Behind an O-ring on a swinging shaft, this ring keeps the air's push off the inner parts of a small ball bearing. Both lie in one 5.99 mm bore, and from the bearing's face there are 1.5 mm to the air chamber, of which the 4.2 × 1 O-ring needs 1.2; the shaft is 4.25 mm there, and the bearing's fixed outer ring is open to 5.3 mm inside, with a recessed shield. Air reaches 0.6 MPa, and the yearly need is 2,000.

Air on the O-ring pushes with 0.6 × 14 mm² = 8.4 N, which must go into the bearing's outer ring and not its shield. A flat washer does this, cut by laser from 0.3 mm stainless 304 sheet and tumbled to take off the burr. That thickness uses exactly the room that the O-ring leaves.

The outside is 5.9 mm, so the ring drops into the bore and rests on the outer ring over a band 0.3 mm wide. The bore is 4.55 mm, 0.15 mm clear of the shaft all round, so it doesn't rub and leaves the rubber only a narrow gap.

The part that overhangs the shield is under 0.4 mm wide. As a cantilever under 0.6 MPa it bends at about 3 MPa, so the thin sheet is stiff enough.

The model, in FreeCAD:

```python
"""Rear backup ring."""

import FreeCAD as App
import Part
from FreeCAD import Vector

REAR_BEARING_D = 6
REAR_LAND_D = 4.25
BACKUP_THICKNESS, BACKUP_BORE_PLAY, BACKUP_SEAT_PLAY = 0.3, 0.3, 0.1


def flat_ring(bore, diameter, thickness):
    ring = Part.makeCylinder(diameter / 2, thickness)
    return ring.cut(Part.makeCylinder(bore / 2, thickness))


def backup_sizes(land, seat):
    """Bore, diameter and thickness of a back-up ring."""
    return land + BACKUP_BORE_PLAY, seat - BACKUP_SEAT_PLAY, BACKUP_THICKNESS


result = flat_ring(*backup_sizes(REAR_LAND_D, REAR_BEARING_D))
Part.show(result)
```
